- Closes a motor's frame, carries its rear bearing and holds up the encoder. Datum: axis, frame joint z = 0, z rearward; leads leave at +x.
- Frame: 74 JS7 bore, flats 80 mm apart, 1.5 mm O-ring.
- Bearing: 35 mm, z = −7.5 to 3.5, must slide; 198 N radial. A 60 N wave washer fills 1.7 mm behind it.
- M4 × 100 bolts at (35, 21) and quarter turns; threads start at z = −90, heads stay below z = 8.
- Cover: joint z = 8, register 68.85 mm, M3 screws at (35, −21) and quarter turns, ring gasket.
- Encoder feet: M3, 58 mm circle, 79°, 101°, 270°, z = 11.5; earth tag likewise at 54°.
- Encoder shaft: 12.1 mm sweep.
- Flat x = 40: M3 at y = ±12.5, z = 4; between them an 11.6 × 4.2 mm plug passes, then an 18.4 × 5.4 mm rubber stopper.
- Power socket: x = 22.6 to 29.6, y = −8.8 to 4.8, up to z = 7.1.
- IP55; 20,000 yearly.

So many faces on one small plate call for a die casting, in A380, turned on both sides and milled on the lead side.

A hub of 42 mm holds the bearing in a 35.02 mm bore, loose enough to slide. The floor at z = 5.2 leaves the washer its 1.7 mm. Over the 9 mm of straight seat in contact, 198 N makes only 0.6 MPa.

The frame spigot is 73.95 mm across with the O-ring groove in it. On the back, a 68.8 mm ring, 3.5 mm high, centres both gasket and cover. The encoder and earth pads rise to the ring's height, so one cut faces them all.

Notches 4.2 mm deep sink the bolt heads to z = 7.8, under the cover, and leave 6.2 mm of thread in use.

An 18 × 5 mm slot in the flat passes the plug and is tight on the stopper. A curved window through the web makes room for the socket and lets the earth core up to its pad.

CAD program (CadQuery, mm):

```python
"""Rear bracket."""

import math
import cadquery as cq

SQUARE = 80
BRACKET_AT = 104
COVER_AT = 112
CHANNEL = 26  # from the middle planes to the walls of the corner channels
CHANNEL_R = 6
EDGE_R = 2
STOCK = 0.5  # left on the castings' turned faces
LEAD_IN = 0.5
EAR = (35, 21)  # tie bolts and cover screws lie in the ears beside the channels
TIE_ANGLE = math.degrees(math.atan2(EAR[1], EAR[0]))
EAR_R = math.hypot(*EAR)
TIE_HOLE = 4.5
TIE_NOTCH = 4.2
PITCH = {2: 0.4, 3: 0.5, 4: 0.7}
SPIGOT_L = 5
SPIGOT_WALL = 3.2
SPIGOT_PLAY = 0.05
GROOVE_DEPTH = 1.2
GROOVE_W = 2
GROOVE_FROM = 1.3
REAR_BEARING = (15, 35, 11, 21.4)  # 6202 2RS C3
REAR_BEARING_AT = 96.5
WAVE_GAP = 1.7
FRAME_BORE = 74
BRACKET_T = COVER_AT - BRACKET_AT
BRACKET_DRAFT = 2
BRACKET_FLOOR = REAR_BEARING_AT + REAR_BEARING[2] + WAVE_GAP - BRACKET_AT
REAR_HUB_D = 42
REAR_HUB_L = 6
REAR_SLIDE = 0.02  # the rear bearing floats
BRACKET_HOLE = 20
COVER_PILOT_D, COVER_PILOT_H, COVER_PILOT_WALL = 68.8, 3.5, 2.4  # a ring that centres the gasket and the cover
BRACKET_CROWN = BRACKET_T + COVER_PILOT_H
FOOT_CIRCLE, FOOT_PAD_D = 58, 7.4
FOOT_ANGLES = (79, 101, 270)  # uneven, so that the encoder goes on one way only
EARTH_ANGLE = 54
WINDOW_R, WINDOW_ANGLES = (22, 31.4), (-27, 40)  # takes the power socket, and lets the earth core up to its pad
LEAD_SLOT = (5, 18)  # passes the power plug and the earth tag
LEAD_SLOT_Z = 4
LEAD_SLOT_DEPTH = 11
OUTLET_THREAD = 6.5
POWER_CAP_W = 31
POWER_CAP_AT = 111.8
POWER_CAP_SCREW, POWER_SCREWS = 3.8, 25


def slope(degrees):
    return math.tan(math.radians(degrees))


def polar(radius, degrees):
    return radius * math.cos(math.radians(degrees)), radius * math.sin(math.radians(degrees))


def around(radius, count, first=0):
    return [polar(radius, first + 360 * k / count) for k in range(count)]


TIE_BOLTS = around(EAR_R, 4, TIE_ANGLE)
COVER_SCREWS = around(EAR_R, 4, -TIE_ANGLE)
FOOT_SCREWS = [polar(FOOT_CIRCLE / 2, angle) for angle in FOOT_ANGLES]
EARTH_SCREW = polar(FOOT_CIRCLE / 2, EARTH_ANGLE)
POWER_HOLES = [(POWER_CAP_SCREW, side * POWER_SCREWS / 2) for side in (1, -1)]
POWER_SCREW_Z = POWER_CAP_AT - POWER_CAP_SCREW - BRACKET_AT


def turned(*points):
    """A half section of (radius, z) points, revolved about z."""
    return cq.Workplane("XZ").polyline(points).close().revolve(360, (0, 0, 0), (0, 1, 0))


def drafted(outline, height, angle, start=0.0):
    """The outline raised from z = start, its walls leaning in by the draft angle."""
    near = outline(0.0).moved(cq.Location((0, 0, start)))
    far = outline(abs(height) * slope(angle)).moved(cq.Location((0, 0, start + height)))
    return cq.Workplane(obj=cq.Solid.makeLoft([near, far], True))


def cones(points, z, bottom, top, height):
    """Upright cones that stand on z at the (x, y) points."""
    cone = cq.Solid.makeCone(bottom, top, height)
    return cq.Workplane("XY", origin=(0, 0, z)).pushPoints(points).eachpoint(lambda loc: cone.moved(loc), True)


def body_outline(inset):
    """The body's section: four flats, and a channel at each corner."""
    a, b = SQUARE / 2 - inset, CHANNEL - inset
    corners = [(a, -b), (a, b), (b, b), (b, a), (-b, a), (-b, b), (-a, b), (-a, -b), (-b, -b), (-b, -a), (b, -a), (b, -b)]
    outline = cq.Wire.makePolygon([cq.Vector(x, y, 0) for x, y in corners], close=True)
    inner = sorted(outline.Vertices(), key=lambda v: v.Center().Length)[:4]
    outline = outline.fillet2D(CHANNEL_R + inset, inner)
    outer = sorted(outline.Vertices(), key=lambda v: v.Center().Length)[-8:]
    return outline.fillet2D(EDGE_R - inset, outer)


def ear_notch(inset):
    """Takes the corner off one ear, from 4.1 inside the tie bolt outward."""
    radius = 4.1
    x, y = EAR[0] - radius, EAR[1] - radius
    notch = cq.Workplane("XY").center(x + 10, y + 10).rect(20 - 2 * inset, 20 - 2 * inset).val()
    return notch.fillet2D(radius - inset, notch.Vertices())


def window_outline(inset):
    """A stretch of a ring between two angles, with round corners."""
    inner, outer = WINDOW_R[0] + inset, WINDOW_R[1] - inset
    first, last = WINDOW_ANGLES
    middle = (first + last) / 2
    turn_in, turn_out = (math.degrees(math.asin(inset / r)) for r in (inner, outer))
    stretch = (
        cq.Workplane("XY")
        .moveTo(*polar(inner, first + turn_in))
        .lineTo(*polar(outer, first + turn_out))
        .threePointArc(polar(outer, middle), polar(outer, last - turn_out))
        .lineTo(*polar(inner, last - turn_in))
        .threePointArc(polar(inner, middle), polar(inner, first + turn_in))
        .close()
        .val()
    )
    return stretch.fillet2D(2 - inset, stretch.Vertices())


def drill_depth(size, thread):
    return round(thread + 1.6 * PITCH[size], 1)


def tapped_hole(size, thread):
    """A blind tapped hole from z = 0 down: countersink, thread, tap drill and its point."""
    core, deep = (size - PITCH[size]) / 2, drill_depth(size, thread)
    return turned((0, 0), (size / 2 + 0.2, 0), (size / 2, -0.2), (size / 2, -thread), (core, -thread), (core, -deep), (0, -deep - core * slope(20)))


def spigot_outline(bore, face, way):
    """A spigot for that bore with its O-ring groove and lead-in, from the joint face outward."""
    r, floor = (bore - SPIGOT_PLAY) / 2, bore / 2 - GROOVE_DEPTH
    steps = [(r, 0), (r, GROOVE_FROM), (floor, GROOVE_FROM), (floor, GROOVE_FROM + GROOVE_W), (r, GROOVE_FROM + GROOVE_W), (r, SPIGOT_L - LEAD_IN), (r - 2 * LEAD_IN, SPIGOT_L + LEAD_IN)]
    return [(radius, face + way * z) for radius, z in steps]


def bracket_window():
    return drafted(window_outline, BRACKET_T - BRACKET_FLOOR + 1, 3, BRACKET_FLOOR - 1)


def rear_bracket_casting():
    back, spigot, bore = BRACKET_T + STOCK, FRAME_BORE / 2, REAR_BEARING[1] / 2
    pilot, crown = COVER_PILOT_D / 2, BRACKET_CROWN + STOCK
    casting = drafted(body_outline, back + STOCK, BRACKET_DRAFT, -STOCK)
    # pad for the power cap
    casting = casting.union(
        cq.Workplane("XY", origin=(SQUARE / 2 - 1, 0, -STOCK))
        .rect(3.2, POWER_CAP_W + 1.5)
        .extrude(back + STOCK, taper=BRACKET_DRAFT)
    )
    casting = casting.union(turned((0, -SPIGOT_L), (spigot + 0.3, -SPIGOT_L), (spigot + 0.55, -STOCK), (pilot + STOCK, back), (pilot + 0.3, crown), (0, crown)))
    # leaves the bearing hub
    pocket = turned((REAR_HUB_D / 2, -SPIGOT_L), (spigot - SPIGOT_WALL, -SPIGOT_L), (spigot - SPIGOT_WALL - 0.5, BRACKET_FLOOR), (REAR_HUB_D / 2 + 0.5, BRACKET_FLOOR))
    casting = casting.cut(pocket.faces(">Z").edges().fillet(0.8))
    casting = casting.union(turned((0, -REAR_HUB_L), (REAR_HUB_D / 2 - 0.2, -REAR_HUB_L), (REAR_HUB_D / 2, -SPIGOT_L), (0, -SPIGOT_L)))
    casting = casting.cut(turned((0, -REAR_HUB_L), (bore - 0.25, -REAR_HUB_L), (bore - 0.8, BRACKET_FLOOR - STOCK), (BRACKET_HOLE / 2, BRACKET_FLOOR - STOCK), (BRACKET_HOLE / 2 - 0.3, BRACKET_T),
                                 (pilot - COVER_PILOT_WALL - 0.4, BRACKET_T), (pilot - COVER_PILOT_WALL, crown), (0, crown)))
    # pads for the encoder's tether and the earth tag
    casting = casting.union(cones([*FOOT_SCREWS, EARTH_SCREW], BRACKET_T, FOOT_PAD_D / 2 + 0.3, FOOT_PAD_D / 2, crown - BRACKET_T))
    casting = casting.cut(bracket_window())
    # seats for the tie bolts' heads
    seat = drafted(ear_notch, -TIE_NOTCH - STOCK, 4, back)
    for angle in (0, 90, 180, 270):
        casting = casting.cut(seat.rotate((0, 0, 0), (0, 0, 1), angle))
    return casting.cut(cones(TIE_BOLTS, -STOCK, TIE_HOLE / 2 + 0.3, TIE_HOLE / 2, back - TIE_NOTCH))


BRACKET_BORE = [((REAR_BEARING[1] + REAR_SLIDE) / 2 + 2 * LEAD_IN, -REAR_HUB_L - LEAD_IN), ((REAR_BEARING[1] + REAR_SLIDE) / 2, LEAD_IN - REAR_HUB_L),
                ((REAR_BEARING[1] + REAR_SLIDE) / 2, BRACKET_FLOOR), (BRACKET_HOLE / 2 - 1, BRACKET_FLOOR)]
BRACKET_BACK = [(COVER_PILOT_D / 2 - LEAD_IN, BRACKET_CROWN), (COVER_PILOT_D / 2, BRACKET_CROWN - LEAD_IN), (COVER_PILOT_D / 2, BRACKET_T), (SQUARE, BRACKET_T)]

bracket = rear_bracket_casting().intersect(
    turned((SQUARE, 0), *spigot_outline(FRAME_BORE, 0, -1), (REAR_HUB_D / 2, -REAR_HUB_L - 1), *BRACKET_BORE, (BRACKET_HOLE / 2 - 1, BRACKET_CROWN), *BRACKET_BACK)
)
side = cq.Workplane("YZ", origin=(SQUARE / 2, 0, 0))
bracket = bracket.cut(side.rect(SQUARE, SQUARE).extrude(10))  # the pad is milled flush with the frame
bracket = bracket.cut(cq.Workplane("XY").pushPoints([*COVER_SCREWS, *FOOT_SCREWS, EARTH_SCREW]).circle(1.5).extrude(BRACKET_CROWN))
bracket = bracket.cut(
    cq.Workplane("YZ", origin=(SQUARE / 2, 0, LEAD_SLOT_Z))
    .slot2D(LEAD_SLOT[1], LEAD_SLOT[0])
    .extrude(-LEAD_SLOT_DEPTH)
)
power_hole = tapped_hole(3, OUTLET_THREAD).rotate((0, 0, 0), (0, 1, 0), 90)
for _, y in POWER_HOLES:
    bracket = bracket.cut(power_hole.translate((SQUARE / 2, y, POWER_SCREW_Z)))

result = bracket
```
